In a miniature camera pan joint, a thin film hinge with an upright axis carries the camera, and two identical stiff plates, bonded to the film's front and back, form its moving side. From the hinge axis, the film must stay free for 0.1 mm; two camera rods of 0.3 mm diameter pass square through the plates 1.25 mm to the right, 1.2 mm above and below mid-height, and the film is trimmed to the plates' outline. The actuator puts at most 0.035 N·mm about the axis, the head weighs under 50 mg, and twenty plates are needed a year.

The load is tiny, so the rods and the hinge set the size. The plate starts 0.1 mm from the axis, which leaves the film its free length, and ends 1.65 mm from it, with 0.23 mm of material outside the rod holes. It is 3.1 mm high, which leaves 0.18 mm above and below them. That height also makes the hinge long along its axis, so the camera resists nodding.

The holes are 0.34 mm for 0.3 mm rods: enough for glue, and close enough for the rods to act as dowels.

Phenolic laminate, 0.1 mm thick with its 0.012 mm of sheet adhesive, is light, bonds well to the film and is far stiffer than the hinge beside it. The laser cuts the hinge gap while the plate is still part of a larger sheet. The sheet is laid on pins and pressed to the film, and the outline is cut last, so nobody has to place a 1.55 mm wide chip by hand.

The model, in CadQuery:

```python
"""Output plate. x runs to the right, with the hinge axis at x = 2.5 (pan_y); y runs up from mid-height."""

import cadquery as cq

carbon_t = 0.1
rod_play = 0.04                     # across a glued rod
rod_d = 0.3
pan_y = 2.5
flexure_l = 0.2
hinge_h, output_y = 3.1, 4.15
rod_y = 3.75
rod_pitch = 2.4

from_y = pan_y + flexure_l / 2

result = (
    cq.Workplane("XY")
    .center((from_y + output_y) / 2, 0)
    .rect(output_y - from_y, hinge_h)
    .extrude(carbon_t)
    .cut(
        cq.Workplane("XY")
        .pushPoints([(rod_y, -rod_pitch / 2), (rod_y, rod_pitch / 2)])
        .circle((rod_d + rod_play) / 2)
        .extrude(carbon_t)
    )
)
```
